This is the last gear in the wheel drive of a robot vacuum. It turns the steel axle at 80 rpm, with 0.2 N m in normal running and 0.8 N m when the wheel jams.

All heights are above the gear case's floor.
- Driving pinion: nylon, 12 teeth, module 0.8, 20 degree pressure angle, profile shift +0.35. Its shaft is 16 mm from the axle and its teeth run from 0.3 to 6.7 mm.
- Axle: a knurled seat of 4.4 mm diameter from 0.1 to 6.3 mm, with a small shoulder, 4.8 mm across, at 0.1 mm. Above the seat it tapers to 4 mm.
- The case floor has a 5.8 mm hole round the axle. The gear takes the axle's inward thrust on the floor.
- Another gear sweeps over this one from 6.7 mm up.

The case is closed and greased once for life. We need 120,000 a year.

A centre distance of 16 mm at module 0.8 means 40 teeth in all, so this gear has 28. Its profile shift is -0.35, to balance the pinion's.

A jam puts 0.8 / 0.0112 = 71 N on the teeth. Taken at the tip of a single tooth, it bends the tooth with 69 N, 1.31 mm above its weakest section, which is 1.25 mm thick. Over 6 mm of face that is 6 x 69 x 1.31 / (6 x 1.25²) = 58 MPa, under acetal's yield of about 65 MPa. Acetal stands this briefly, and normal running gives a quarter of it. It also runs well against nylon.

This takes round roots. With sharp corners the teeth would be only 1.16 mm thick at the root, 1.67 mm below the load: 6 x 69 x 1.67 / (6 x 1.16²) = 86 MPa, over the yield. So a single arc of 0.57 mm radius joins each tooth's flank to the next tooth's, and the pinion's tips clear its bottom by 0.2 mm.

The teeth end at 6.3 mm, 0.4 mm under the gear above. A solid disc this thick would sink and lose its roundness, so a ring groove from the top leaves rim, web and hub all between about 2.2 and 2.7 mm. The mould feeds it evenly round the bore.

The bore is 4.35 mm, pressed over the knurl up to the shoulder. Its mouth has no chamfer: one of 0.2 mm would open it to 4.75 mm, so only a ring 0.025 mm wide would meet the shoulder, and the press could drive the gear down onto the floor. With a plain edge the ring is 0.2 mm wide, and the axle's own taper leads the bore on. An 8 mm raised face, 0.2 mm proud of the teeth, takes the thrust, so the teeth never rub on the floor.

The model, in FreeCAD:

```python
"""Output gear."""

import math
import FreeCAD as App
import Part
from FreeCAD import Vector

GRIP = 0.05
GEAR_SEAT_D = 4.4
LEVELS = ((0.3, 3.1), (3.5, 6.3), (6.7, 10.7))  # the three tiers of teeth above the case's floor
WHEEL_STAGES = ((0.5, 12, 42), (0.5, 16, 38), (0.6, 13, 42), (0.8, 12, 28))  # module, pinion, wheel
SHIFT = 0.35
BACKLASH = 0.08


def polar(radius, angle):
    a = math.radians(angle)
    return Vector(radius * math.cos(a), radius * math.sin(a), 0)


def teeth(module, count, shift):
    """A spur gear with 20 degree involute flanks, full round roots and a tooth on +x."""
    angle = math.radians(20)
    base = module * count / 2 * math.cos(angle)
    root = module * (count / 2 - 1.25 + shift)
    tip = module * (count / 2 + 1 + shift)

    def involute(a):
        return math.tan(a) - a

    def half(r):
        return math.degrees((math.pi / 2 + 2 * shift * math.tan(angle) - BACKLASH / module) / count
                            + involute(angle) - involute(math.acos(min(base / r, 1))))

    def at(r, side, n):
        return polar(r, 360 * n / count + side * half(r))

    foot = base if base > root + 0.1 else root
    middle = (foot + tip) / 2
    edges = []
    for k in range(count):
        edges += [
            Part.Arc(at(foot, -1, k), at(middle, -1, k), at(tip, -1, k)).toShape(),
            Part.LineSegment(at(tip, -1, k), at(tip, 1, k)).toShape(),
            Part.Arc(at(tip, 1, k), at(middle, 1, k), at(foot, 1, k)).toShape(),
            Part.Arc(at(foot, 1, k), polar(root, 360 * (k + 0.5) / count), at(foot, -1, k + 1)).toShape(),
        ]
    return Part.Face(Part.Wire(edges))


module, _, count = WHEEL_STAGES[3]
bottom, top = LEVELS[0][0], LEVELS[1][1]

gear = teeth(module, count, -SHIFT)
gear.translate(Vector(0, 0, bottom))
part = gear.extrude(Vector(0, 0, top - bottom))
part = part.fuse(Part.makeCylinder(8 / 2, bottom - 0.1, Vector(0, 0, 0.1))).removeSplitter()

# ring pocket, narrowing toward its floor by 2 degrees on each wall
floor = LEVELS[0][1] - 0.4
depth = top - floor
lean = depth * math.tan(math.radians(2))
outer = Part.makeCone(15.4 / 2 - lean, 15.4 / 2, depth, Vector(0, 0, floor))
inner = Part.makeCone(9.4 / 2 + lean, 9.4 / 2, depth, Vector(0, 0, floor))
part = part.cut(outer.cut(inner))

# no chamfer: its edge stops on the axle's shoulder
part = part.cut(Part.makeCylinder((GEAR_SEAT_D - GRIP) / 2, top - 0.1, Vector(0, 0, 0.1)))

result = part
Part.show(result)
```
